The rotating shell of a drone's outrunner motor joins magnets, shaft and propeller. Heights are in mm below its top face.

- Magnet ring: 112 across, from 12.5 to 49.5, glued in.
- Windings inside it reach up to 10.5, within a radius of 50.
- Shaft: 15.04 across, pressed in from above. Its head, 22 across, rests on the top face and takes the lift.
- The upper bearing's inner ring, 20.4 across, ends at 14.5 and must be met there.
- Propeller hub on the top face: four M5 at ±11, ±19.
- Cooling air comes up between the coils and needs a way out, but rain must not fall in.
- 22 N m at peak, 430 N of lift, 2,200 rpm.
- It must allow balancing.
- 80,000 a year.

Open windows in the top would cool the motor and let the rain in. I close the top and let the air leave sideways at the shoulder. For the die's halves to part there, the cast top is 107.2 mm across and the skirt's mouth 108 mm. Alone, it would let water running off a standing motor drip through a 0.4 mm slit onto the magnets. So a 0.8 mm aluminium ring, 100 mm inside and 120 mm outside, is glued into a step cast in the top's edge and carries the drips past the 119 mm skirt. It goes on before balancing, and the program draws it in place.

Top and skirt are joined only by twelve vanes, 2.6 mm thick, with 6 mm high gaps between them. Turning, they act as a fan that draws air through the windings. They also pass the torque: 22 N m at a radius of 54 mm is 407 N, or 34 N a vane.

Such a shape, 80,000 times a year, is a die casting in A380. The die opens along the axis, and its upper half shapes the vanes outside the top's edge. There they thin upward by 1° a side, from 2.8 to 2.6 mm; thickening upward like the rest, by up to 0.08 mm a side, they would catch. The magnet seat is turned to 112.1 mm for glue, and the skirt outside it is about 3 mm thick. The shaft's bore, the top and the foot on the bearing are turned too, so that they run true together. The shaft has 14.5 mm of length to grip.

Cast bosses under the top give the four M5 threads more depth. Three M3 screws, 45 mm from the axis and 120° apart, take the balancing weight. Two, lying opposite each other, would correct unbalance along their own line and none across it. The three are at (0, 45) and (±39, -22.5), midway between vanes.

The part in build123d (millimetres):

```python
"""Motor bell. z runs up from the axis of the drone's arm; the top face, from which the brief measures down, is at 89.5."""

import math
from build123d import *

def both(half):
    """Corners or places at +x, followed by their mirror images."""
    return [*half, *[(-x, *rest) for x, *rest in reversed(half) if x]]


CUT = Mode.SUBTRACT
STOCK = 0.5  # left on cast faces that are machined
STATOR_Z = 42
STATOR_H = 33
STATOR_TOP = STATOR_Z + STATOR_H
SHAFT_D = 15
RING_D, RING_Z = 112, (40, 77)
BELL_D = 119
BELL_RIM = 38
BELL_TOP = 89.5
FAN_VANES, FAN_R, FAN_Z, FAN_VANE_T = 12, (30, 54), (80, 86), 2.6  # under the bell's closed top
BRIM_D, BRIM_T, BRIM_Z = (100, 120), 0.8, 87.3  # an aluminium ring on the top's edge, which carries drips past the skirt
BALANCE_SCREWS, BALANCE_Z = both([(0, 45), (39, -22.5)]), 89  # 120 degrees apart, midway between vanes
HUB_SCREWS = both([(11, -19), (11, 19)])


def lean(depth, angle):
    """How far a face at this angle moves over this depth."""
    return abs(depth) * math.tan(math.radians(angle))


def oblong(x0, x1, y0, y1, radius):
    return [(x1, y0, radius), (x1, y1, radius), (x0, y1, radius), (x0, y0, radius)]


def outline(corners, z=0, inset=0, plane=Plane.XY):
    """A face through corners (x, y, radius), anticlockwise, drawn in by inset. z is its height, or a function of y for a sloping face."""
    flat = [Vector(c[0], c[1]) for c in corners]
    points, radii = [], []
    for k, p in enumerate(flat):
        a, b = (p - flat[k - 1]).normalized(), (flat[(k + 1) % len(flat)] - p).normalized()
        q = p + Vector(-a.Y - b.Y, a.X + b.X) * (inset / (1 + a.dot(b)))
        points.append(plane.from_local_coords((q.X, q.Y, z(q.Y) if callable(z) else z)))
        radius = corners[k][2] if len(corners[k]) > 2 else 0
        radii.append(radius and max(radius - inset * math.copysign(1, a.cross(b).Z), 0.4))
    turns = []
    for k, (p, radius) in enumerate(zip(points, radii)):
        a, b = (points[k - 1] - p).normalized(), (points[(k + 1) % len(points)] - p).normalized()
        half = math.radians(a.get_angle(b)) / 2
        reach = radius / math.tan(half)
        turns.append([p + a * reach, p + (a + b).normalized() * (radius / math.sin(half) - radius), p + b * reach] if radius else [p])
    edges = []
    for k, turn in enumerate(turns):
        edges.append(Edge.make_line(turns[k - 1][-1], turn[0]))
        if len(turn) > 1:
            edges.append(Edge.make_three_point_arc(*turn))
    return Face(Wire(edges))


def profile(corners):
    """A half section (radius, z, corner radius) to revolve about Z."""
    return outline(corners, plane=Plane.XZ)


def rod(d, z0, z1, at=(0, 0), draft=0, plane=Plane.XY):
    """A round boss or hole, d across at z0, narrowing by its draft toward z1."""
    foot = Plane(plane.from_local_coords((at[0], at[1], z0)), x_dir=plane.x_dir * 0.6 + plane.y_dir * 0.8, z_dir=plane.z_dir * math.copysign(1, z1 - z0))
    if draft:
        return Solid.make_cone(d / 2, d / 2 - lean(z1 - z0, draft), abs(z1 - z0), foot)
    return Solid.make_cylinder(d / 2, abs(z1 - z0), foot)


def rods(d, z0, z1, places, draft=0, plane=Plane.XY):
    return [rod(d, z0, z1, at, draft, plane) for at in places]


def bell_casting():
    """Top and skirt are joined by the vanes of a fan, which draws air up through the windings and throws it out at the shoulder."""
    r, top, (low, high) = BELL_D / 2, BELL_TOP + STOCK, FAN_Z
    with BuildPart() as part:
        revolve(profile([(r, BELL_RIM), (r - 0.8, low), (FAN_R[1], low), (FAN_R[1] + 0.2, RING_Z[1] - STOCK), (RING_D / 2 - 1, RING_Z[1] - STOCK), (RING_D / 2 - 0.3, BELL_RIM)]))
        revolve(profile([(FAN_R[1] - 0.4, high), (FAN_R[1] - 0.45, BRIM_Z), (BRIM_D[0] / 2 - 0.1, BRIM_Z), (BRIM_D[0] / 2 - 0.12, BRIM_Z + BRIM_T),
                         (36, high + 2.5), (33, top), (SHAFT_D / 2 - 0.9, top), (SHAFT_D / 2 - 0.5, STATOR_TOP - STOCK),
                         (9.8, STATOR_TOP - STOCK), (12, high)]))
        add(rods(11, high, low, HUB_SCREWS, 3) + rods(8, high + 1, BALANCE_Z, BALANCE_SCREWS, 10) + rods(7, high, high - 2, BALANCE_SCREWS, 10))
        for k in range(FAN_VANES):
            spoke = Plane.XY.rotated((0, 0, 360 / FAN_VANES * (k + 0.5)))
            loft([outline(oblong(FAN_R[0], reach, -FAN_VANE_T / 2, FAN_VANE_T / 2, 0), z, inset, spoke) for reach, z, inset in ((r - 1.2, low, 0.1), (FAN_R[1] - 1, high + 1, 0))])
            # outside the top's edge the upper die half shapes the vane, which thins upward there
            loft([outline(oblong(start, reach, -FAN_VANE_T / 2, FAN_VANE_T / 2, 0), z, -lean(high + 1 - z, 1), spoke)
                  for start, reach, z in ((FAN_R[1], r - 1.2, low), (FAN_R[1] - 0.5, FAN_R[1] + 0.5, high + 1))])
    return part.part


with BuildPart() as part:
    add(bell_casting())
    revolve(profile([(50, BELL_RIM), (RING_D / 2 + 0.55, BELL_RIM), (RING_D / 2 + 0.05, BELL_RIM + 0.5), (RING_D / 2 + 0.05, RING_Z[1]), (50, RING_Z[1])]), mode=CUT)
    add([rod(SHAFT_D, BELL_RIM, BELL_TOP), rod(30, STATOR_TOP, BELL_RIM), rod(BELL_D, BELL_TOP, BELL_TOP + 2)], mode=CUT)
    revolve(profile(oblong(BRIM_D[0] / 2, BRIM_D[1] / 2, BRIM_Z, BRIM_Z + BRIM_T, 0)))  # the brim, a separate ring glued into its step
    for places, d in ((HUB_SCREWS, 5), (BALANCE_SCREWS, 3)):
        with Locations(*places):
            Hole(d / 2)

result = part.part
```
